This steel core carries one row of eight arc magnets in a servo motor's rotor and closes their magnetic circuit. Each magnet is 3 mm thick, 25.3 mm long and 39 degrees wide, with an inner radius of 15.28 mm, and is bonded on. Two cores stand face to face on a ground shaft seat of 24.04 mm, and the second row must be turned by 7.5 degrees from the first. Together the cores are 50.8 mm long. Each passes up to 4 N m to the shaft, at up to 5,000 rpm. Plan for 20,000 a year, all alike if possible.

The magnets' field hardly changes in the rotor, so a solid core will do, and pressing and sintering forms all its details at once. Only the bore is ground, to 24 mm, for a press fit of 0.04 mm on the seat.

The core is 30.5 mm across and 25.4 mm long. Between magnets there is a gap of 6 degrees, or 1.6 mm at the core's surface. Eight ribs, 1.5 mm wide and 1 mm high, fill it and space the magnets during bonding.

One end face has a dog 4 mm wide and 1 mm high, with a matching notch on the opposite side. They lie on a line 3.75 degrees off square to a pole. When a second, identical core is turned over to meet the first, dogs and notches lock and the rows stand 7.5 degrees apart. The dog's sides lean by 10 degrees, so the punch releases. Both ends of the bore have a pressed lead-in.

The part in CadQuery (millimetres):

```python
"""Rotor core."""

from math import radians, tan
import cadquery as cq

LEAD_IN = 0.5
STACK_L = 50.8
POLES = 8
CORE_D = 30.5
CORE_BORE = 24
CORE_L = STACK_L / 2
CORE_RIB_W, CORE_RIB_H = 1.5, 1  # a rib between each two magnets
DOG_W, DOG_H, DOG_PLAY, DOG_DRAFT = 4, 1, 0.05, 10  # the two cores lock face to face, each by a dog in the other's notch
SKEW = 7.5  # half a cogging period between the rows
PUNCH_LAND = 0.2  # the flat at the foot of a sintered chamfer


def both_sides(half):
    return [*half, *((-x, *rest) for x, *rest in reversed(half))]


def sintered_bore(d, length, grind=0):
    """A bore with a pressed lead-in at each end, and grind left on its wall."""
    r, land = d / 2 - grind, d / 2 + PUNCH_LAND
    mouth = [(0, -DOG_H), (land + LEAD_IN, -DOG_H), (land + LEAD_IN, 0), (land, 0.8 * LEAD_IN), (r, 0.8 * LEAD_IN)]
    points = [*mouth, *((x, length - z) for x, z in reversed(mouth))]
    return cq.Workplane("XZ").polyline(points).close().revolve(360, (0, 0, 0), (0, 1, 0))


def core_outline():
    """A pole is centred on +x."""
    rib = cq.Sketch().rect(2 * CORE_RIB_H, CORE_RIB_W).vertices().fillet(0.3)
    return (
        cq.Sketch()
        .circle(CORE_D / 2)
        .parray(CORE_D / 2, 180 / POLES, 360, POLES)
        .each(lambda loc: rib.moved(loc))
        .reset()
        .clean()
    )


grind = 0

lean = DOG_H * tan(radians(DOG_DRAFT))
dog = (
    cq.Workplane("XZ")
    .polyline(both_sides([(DOG_W / 2, CORE_L), (DOG_W / 2 - lean, CORE_L + DOG_H)]))
    .close()
    .extrude(-CORE_D)
    .rotate((0, 0, 0), (0, 0, 1), SKEW / 2)
)
notch = (
    cq.Workplane("XZ")
    .polyline(both_sides([(DOG_W / 2 + DOG_PLAY, CORE_L), (DOG_W / 2 + DOG_PLAY - lean, CORE_L - DOG_H - DOG_PLAY)]))
    .close()
    .extrude(CORE_D)
    .rotate((0, 0, 0), (0, 0, 1), SKEW / 2)
)
core = (
    cq.Workplane("XY")
    .rect(2 * CORE_D, 2 * CORE_D)
    .extrude(CORE_L)
    .union(dog)
    .cut(notch)
    .intersect(cq.Workplane("XY").placeSketch(core_outline()).extrude(CORE_L + 2 * DOG_H))
    .cut(sintered_bore(CORE_BORE, CORE_L, grind))
)

result = core
```
